We need the upper half of a battery case for a stair-climbing truck, 2,000 a year. Measure z from the underside of the battery; x and y are from its middle.
- The base's rim is at z 24, 116 × 200 in outline, drawn in 6 mm a side over the last 12 mm of x. A lip 2 mm high stands on it, 1.35 mm in from the edge.
- Base posts at (±32, ±84) end at z 46; a 3.9 mm tapping screw comes 13.5 mm up out of each.
- The cells end at z 74, their outer corners at y ±74. A 2 mm foam pad, 96 × 140, covers them up to z 76.1 and must be kept pressed.
- A circuit board 60 × 80 × 8 lies in the middle of the pad, with wiring beside it. The charging lead, 2.4 mm thick, crosses the pad at x 14, about z 81, to the board's edge at y 40.
- A flexible charge gauge, 38 × 18, must be readable by someone standing beside the truck; its lead is 2 mm thick.
- Flame-retardant, and proof against jolts.

A deep cover with bosses inside is a plain two-plate moulding. It is flame-retardant PC-ABS with 2.5 mm walls, and the sides lean 3 mm over their height for release.

The roof is at z 91. Its inside, at 88.5, leaves 4.4 mm over the circuit board. Two ribs, 48 mm to each side of the middle, miss the board and come down to 75.5. They press the foam by 0.6 mm and so hold the cells down. But the rib at y 48 stands across the charging lead: whole, it would reach 6.7 mm below the lead's top, and crush it onto the cells. So this rib has a notch at x 14, 6 mm wide and open from its lower edge up to z 84, which leaves the lead about 1.7 mm of room at its sides and above.

Four bosses reach from the roof to the base's posts, with 3.3 mm pilot holes 26 mm deep, far more than the screws use. A rebate 2.2 mm deep fits over the base's lip with 0.2 mm of play.

The long shoulders are rounded to 50 mm, which still clears the outer cells by about 6 mm. One of them gives the gauge a gentle curve to lie on, facing up at 33 degrees, with a 4 mm hole beneath it for the lead.

The model, in build123d:

```python
"""Battery lid."""

import math
from build123d import *

DRAFT, MOULD_DRAFT = 1.5, 1  # degrees: the end walls; bosses, ribs and rebate
PACK_HALF = 58
PACK_WIDE = 100
PACK_H = 91
PACK_SEAM = 24
PACK_R = 50
PACK_WALL = 2.5
PACK_BEVEL, PACK_END = 12, (6, 8, 7)  # the ends draw in at the sides, the top and the bottom
PACK_SCREWS, POST_TOP = [(x, y) for x in (-32, 32) for y in (-84, 84)], 46
CELL_L = 65
RIB_TOP = 6.5
PAD = (96, 140, 2)
LINK_T = 0.3
CELL_Z = RIB_TOP + PAD[2] + LINK_T
GAUGE_ANGLE = 33
U = Vector(1, 0, 0)
Y = Vector(0, 1, 0)


def sin(angle):
    return math.sin(math.radians(angle))


def cos(angle):
    return math.cos(math.radians(angle))


def tan(angle):
    return math.tan(math.radians(angle))


def outline(points, plane=Plane.XY):
    """A sketch through corners (x, y) or (x, y, radius)."""
    clockwise = sum(a[0] * b[1] - a[1] * b[0] for a, b in zip(points, [*points[1:], points[0]])) < 0
    with BuildSketch(plane) as sketch:
        Polygon(*[p[:2] for p in points[::-1 if clockwise else 1]], align=None)
        for x, y, radius in (p for p in points if len(p) > 2 and p[2]):
            fillet(sketch.vertices().sort_by_distance((x, y, 0))[0], radius)
    return sketch.sketch


def both_ways(points):
    """Corners on the +y side, followed by their mirror images."""
    return [*points, *[(x, -y, *r) for x, y, *r in reversed(points) if y]]


def peg(x, y, z0, z1, r, draft=MOULD_DRAFT):
    """A drafted boss or core pin of radius r at z0 that narrows toward z1."""
    return Solid.make_cone(r, r - abs(z1 - z0) * tan(draft), abs(z1 - z0), Plane((x, y, z0), z_dir=(0, 0, z1 - z0)))


def pack_stations(inset):
    """x, half width and whether it is an end, for the case's four sections."""
    stations = [(PACK_HALF - inset, PACK_WIDE - PACK_END[0] - 0.62 * inset, True), (PACK_HALF - PACK_BEVEL - 0.24 * inset, PACK_WIDE - inset, False)]
    return [(-x, half, end) for x, half, end in stations] + stations[::-1]


def pack_body(way, inset=0):
    """The lid (way 1) or the base, solid, lofted from end to end."""
    sections = []
    for x, half, end in pack_stations(inset):
        lean = math.copysign(DRAFT, x * way) * end
        plane = Plane((x, 0, PACK_SEAM), x_dir=Y, z_dir=(cos(lean), 0, sin(lean)))
        if way > 0:
            high, draw, r = PACK_H - PACK_SEAM - end * PACK_END[1] - inset * (0.55 if end else 1), 3, PACK_R - 7 * end - inset
        else:
            high, draw, r = end * PACK_END[2] - PACK_SEAM + inset * (0.6 if end else 1), 5 - end, 3.5 - inset
        sections.append(outline([(-half, 0), (half, 0), (half - draw, high, r), (draw - half, high, r)], plane).face())
    with BuildPart() as part:
        loft(sections, ruled=True)
    return part.part


def pack_plan(inset):
    return outline(both_ways([(x, half) for x, half, _ in pack_stations(inset)]), Plane.XY.offset(PACK_SEAM))


def gauge_plane():
    """Square to the lid's near shoulder."""
    centre = PACK_WIDE - 3 - PACK_R * tan(45 - math.degrees(math.atan(3 / (PACK_H - PACK_SEAM))) / 2)
    return Plane((0, -centre, PACK_H - PACK_R), x_dir=U, z_dir=(0, -cos(GAUGE_ANGLE), sin(GAUGE_ANGLE)))


GAUGE_LEAD = gauge_plane().from_local_coords((0, 0, PACK_R - 1))
PACK_TOP, PAD_SQUEEZE = CELL_Z + CELL_L + LINK_T + PAD[2], 0.3 * PAD[2]
NOTCH_X, NOTCH_W, NOTCH_TOP = 14, 6, 84  # the charging lead passes through one rib here

with BuildPart() as ribs:  # bosses, and ribs that hold the cells down
    add([peg(x, y, PACK_H, POST_TOP, 4.7) for x, y in PACK_SCREWS])
    with BuildSketch(Plane.XY.offset(PACK_H)):
        with Locations((0, -48), (0, 48)):
            Rectangle(80, 1.8)
    extrude(amount=PACK_TOP - PAD_SQUEEZE - PACK_H, taper=MOULD_DRAFT)
    with BuildSketch(Plane.XY.offset(PACK_TOP - 1)):  # notch, from just below the rib's edge
        with Locations((NOTCH_X, 48)):
            Rectangle(NOTCH_W, 4)
    extrude(amount=NOTCH_TOP - PACK_TOP + 1, taper=MOULD_DRAFT, mode=Mode.SUBTRACT)
    add(pack_body(1, PACK_WALL / 2), mode=Mode.INTERSECT)
with BuildPart() as part:
    add(pack_body(1))
    add(pack_body(1, PACK_WALL), mode=Mode.SUBTRACT)
    extrude(pack_plan(1.15), 2.2, taper=MOULD_DRAFT, mode=Mode.SUBTRACT)
    add(ribs.part)
    add([peg(x, y, POST_TOP, POST_TOP + 26, 1.65, 0.25) for x, y in PACK_SCREWS], mode=Mode.SUBTRACT)
    add(peg(0, GAUGE_LEAD.Y, GAUGE_LEAD.Z - 10, GAUGE_LEAD.Z + 10, 2.2), mode=Mode.SUBTRACT)

result = part.part
```
